This plate closes the operator's end of a sheet shear's welded bed and carries the controls of its back gauge. Measure from the bed's inner side, at table height. The bed is 120 mm wide and reaches 86 mm down. Beside it a blade seat, 43 mm wide and 45 mm deep, runs out past the plate; cutting near this end loads it downward with about 0.85 kN. A sintered bush of 26 mm outside diameter and 20 mm length, for the handwheel shaft, sits 40 mm across and 172 mm down. The position counter's 6 mm torque pin is 30 mm above it. A 12 mm lock rod passes 82 mm across and 136 mm down, and must turn freely. Yearly need: 200.

One flat plate can close the bed, hold up the blade seat and carry the shaft. It is laser-cut from S235, which welds to both, and the holes are drilled. The bush's seat is drilled undersize and bored to 26 H7 after welding, because a drilled hole is not true enough to hold a pressed bush.

The thickness is 20 mm so that the bush is held over its whole length; its seat has a lead-in at each side for pressing. The plate reaches 210 mm down, which leaves 25 mm of steel below the 26 mm seat. A corner is cut out for the blade seat, and the plate runs on beneath it for 50 mm at the outer edge, so the seat stands on steel as well as being welded at its side.

The torque pin gets a 6.1 mm hole, close enough to stop the counter turning. The lock rod gets 12.5 mm, which guides it without binding.

The model, in FreeCAD:

```python
"""Near end plate. Origin: the bed's inner side at the table's height."""

import FreeCAD as App
import Part
from FreeCAD import Vector

LEAD_IN = 0.5
TABLE_H = 760
BED_W = 120
BED_X = 660
SEAT_W = 43
SEAT_H = 45
END_T, END_H = 20, 210
END_FOOT = (125, -END_H)  # the plate's corners, from the bed's inner side at the table's height
END_HEAD = ((0, -END_H), (0, 0), (BED_W, 0), (BED_W, -SEAT_H), (BED_W + SEAT_W, -SEAT_H), (BED_W + SEAT_W, -95))
WHEEL_X = 700
WHEEL_Z = 588
MODULE = 2
TEETH = 24
PITCH_R = MODULE * TEETH / 2
RACK_PITCH_LINE = 12
RACK_RISE = PITCH_R + RACK_PITCH_LINE
RACK_Z = WHEEL_Z + RACK_RISE
BUSH_D = 26
COUNTER_PIN = 30
COUNTER_PIN_HOLE = 6.1
LOCK_X = 742
LOCK_GUIDE_D = 12.5
Y = Vector(0, 1, 0)


def hole(at, along, d, depth):
    return Part.makeCylinder(d / 2, depth, at, along)


def mouth(at, along, d, width=LEAD_IN):
    """The lead-in of a hole."""
    return Part.makeCone(d / 2 + width, d / 2 - width, 2 * width, at, along)


def bore(at, along, d, length):
    """A seat right through, with a lead-in at each end."""
    return [
        hole(at, along, d, length),
        mouth(at, along, d),
        mouth(at + along * length, along * -1, d),
    ]


def outline(*corners):
    points = [Vector(x, 0, z) for x, z in corners]
    return Part.Face(Part.makePolygon(points + points[:1]))


part = outline(*END_HEAD, END_FOOT).extrude(Y * END_T)
cuts = bore(Vector(WHEEL_X - BED_X, 0, WHEEL_Z - TABLE_H), Y, BUSH_D, END_T)
cuts.append(hole(Vector(WHEEL_X - BED_X, 0, WHEEL_Z + COUNTER_PIN - TABLE_H), Y, COUNTER_PIN_HOLE, END_T))
cuts.append(hole(Vector(LOCK_X - BED_X, 0, RACK_Z - TABLE_H), Y, LOCK_GUIDE_D, END_T))
for tool in cuts:
    part = part.cut(tool)

result = part
Part.show(result)
```
